The shoulder of a climbing robot needs a bracket that joins the servo's arm to the joint and holds the gears at their distance. Datum: the shoulder axis and the bracket's outer thrust face, z = 0; x toward the elbow.

- Needle thrust bearings, 30 × 47 × 4 mm, clamp it from both sides.
- The gear wheel's aluminium hub, 29.9 mm across, turns through it. The wheel is 45 mm across, from z = 10.3 to 18.3.
- The pinion's axis is at x = 31.5. Its end runs in a bush, 12 mm outside and 6 mm long, starting at z = 0. The pinion is 25.5 mm across; its hub, 30 mm across, starts at z = 19.
- The arm's face is at z = 30, with M3 threads at x = 50 and 57.5, y = ±25. M3 screws come from the arm at x = 24 and 34, y = ±25.
- Tooth force at stall: 640 N, pushing wheel and pinion apart and round.
- 2 a year.

Pinion and wheel push each other apart, and this one piece has a bore for each, so the main thing is to hold the bores at 31.5 mm. I print the bracket in ABS and then bore both in one set-up.

A 6 mm web carries them. The 30 mm bore guides the wheel's hub directly: 640 N on 30 × 5.5 mm of length is 3.9 MPa. The bush is pressed in beside it, with 10.5 mm of plastic between the holes. The web runs on to x = 45, then opens.

Round the wheel stands a cup with a 5 mm wall and 2 mm of clearance at the tips. Two rails, 9.1 mm wide, rise from it to the arm's face and pass either side of the pinion. Their outer ends rise in a curve of 25 mm radius. Screws from both sides join rails and arm.

The thrust face lies on the bed, which makes it flat for the bearing.

CAD program (FreeCAD, mm):

```python
"""Drive lug. The thrust face lies at z = 2 here, so all heights are 2 mm more than in the brief."""

import math

import FreeCAD as App
import Part
from FreeCAD import Vector

RUN = 0.3
REAMED_PRESS = 0.03
LEAD_IN = 0.5
CLEARANCE = {2: 2.4, 2.5: 2.9, 2.6: 2.9, 3: 3.4, 4: 4.5}
COUNTERBORE = {2: 4.3, 2.5: 5, 2.6: 5.3, 3: 6, 4: 7.5}
INSERT_ROOM = 1  # below a heat-set insert
MX_HALF = 20.1
LINK_IN = 32
ROOM_HALF = MX_HALF + RUN
LINK_START = 19
LUG_R, LUG_CUP_R, LUG_END, LUG_GUSSET = 29.5, 24.5, 72, 25
THRUST_THICK = 4
SHOULDER_THRUST = (30, 47)
LUG_FACE = THRUST_THICK / 2
DRIVE_WEB = 6
DRIVE_WEB_END = 45
DRIVE_LUG_SCREWS = [(x, y) for x in (50, 57.5) for y in (-25, 25)]
DRIVE_LINK_SCREWS = [(x, y) for x in (24, 34) for y in (-25, 25)]
LUG_GRIP = 6  # under the heads of the lugs' screws
SHOULDER_CENTRES = 31.5
JOURNAL_BUSH = (10, 12)
UP, DOWN = Vector(0, 0, 1), Vector(0, 0, -1)
BACK = Vector(0, 1, 0)


def both(half):
    return (-half, half)


def at_height(spots, z):
    return [Vector(x, y, z) for x, y in spots]


def block(xs, ys, zs):
    size = [span[1] - span[0] for span in (xs, ys, zs)]
    return Part.makeBox(*size, Vector(xs[0], ys[0], zs[0]))


def holes(shape, spots, way, d, depth):
    for spot in spots:
        shape = shape.cut(Part.makeCylinder(d / 2, depth, spot, way))
    return shape


def seats(shape, spots, way, d, depth):
    """Bores with a lead-in chamfer."""
    shape = holes(shape, spots, way, d, depth)
    for spot in spots:
        shape = shape.cut(Part.makeCone(d / 2 + LEAD_IN, d / 2, LEAD_IN, spot, way))
    return shape


def screw_holes(shape, seats_at, way, size, grip, sink=0):
    """Clearance holes from the heads' seats along the screws, with counterbores behind the seats."""
    shape = holes(shape, seats_at, way, CLEARANCE[size], grip)
    if sink:
        shape = holes(shape, seats_at, way * -1, COUNTERBORE[size], sink)
    return shape


def insert_holes(shape, spots, way, size, length, room=INSERT_ROOM):
    return holes(shape, spots, way, size + 1, length + room)


def lug_blank(half):
    """Blank for the cup and its two rails, still solid round the axis; the rails' outer ends curve up toward the arm."""
    a, b = Vector(0, half, LUG_FACE), Vector(0, -half, LUG_FACE)
    c, d = Vector(LUG_END, -half, LUG_FACE), Vector(LUG_END, half, LUG_FACE)
    plan = Part.Wire([
        Part.Arc(a, Vector(-half, 0, LUG_FACE), b).toShape(),
        Part.LineSegment(b, c).toShape(),
        Part.LineSegment(c, d).toShape(),
        Part.LineSegment(d, a).toShape(),
    ])
    blank = Part.Face(plan).extrude(Vector(0, 0, LINK_IN - LUG_FACE))
    return holes(blank, [Vector(LUG_END, -half, LUG_FACE)], BACK, 2 * LUG_GUSSET, 2 * half)


def rim_cut(radius):
    """Room above the cup's rim, rounded where it meets the rails."""
    y, low = -2 * LUG_R, LINK_IN - 8
    centre_x, centre_z = LINK_START - radius, low + radius
    slant = radius * math.sqrt(0.5)
    a, b = Vector(-2 * LUG_R, y, low), Vector(centre_x, y, low)
    c, d = Vector(LINK_START, y, centre_z), Vector(-2 * LUG_R, y, centre_z)
    profile = Part.Wire([
        Part.LineSegment(a, b).toShape(),
        Part.Arc(b, Vector(centre_x + slant, y, centre_z - slant), c).toShape(),
        Part.LineSegment(c, d).toShape(),
        Part.LineSegment(d, a).toShape(),
    ])
    return Part.Face(profile).extrude(Vector(0, 4 * LUG_R, 0))


JOURNAL_SEAT_D = JOURNAL_BUSH[1] - REAMED_PRESS
WEB_TOP = LUG_FACE + DRIVE_WEB

lug = lug_blank(LUG_R)
cup = Part.makeCylinder(LUG_CUP_R, LINK_IN - WEB_TOP, Vector(0, 0, WEB_TOP))
room = cup.fuse(block((0, LUG_END), both(ROOM_HALF), (WEB_TOP, LINK_IN))).removeSplitter()
lug = lug.cut(room)
lug = lug.cut(block((DRIVE_WEB_END, LUG_END), both(ROOM_HALF), (LUG_FACE, LINK_IN))).removeSplitter()
lug = lug.cut(rim_cut(8))  # the cup's rim is lower than the rails
lug = seats(lug, [Vector(0, 0, WEB_TOP)], DOWN, SHOULDER_THRUST[0], DRIVE_WEB)
lug = seats(lug, [Vector(SHOULDER_CENTRES, 0, WEB_TOP)], DOWN, JOURNAL_SEAT_D, DRIVE_WEB)
lug = screw_holes(lug, at_height(DRIVE_LUG_SCREWS, LINK_IN - LUG_GRIP), UP, 3, LUG_GRIP, LINK_IN)
lug = insert_holes(lug, at_height(DRIVE_LINK_SCREWS, LINK_IN), DOWN, 3, 6)

result = lug.removeSplitter()
Part.show(result)
```
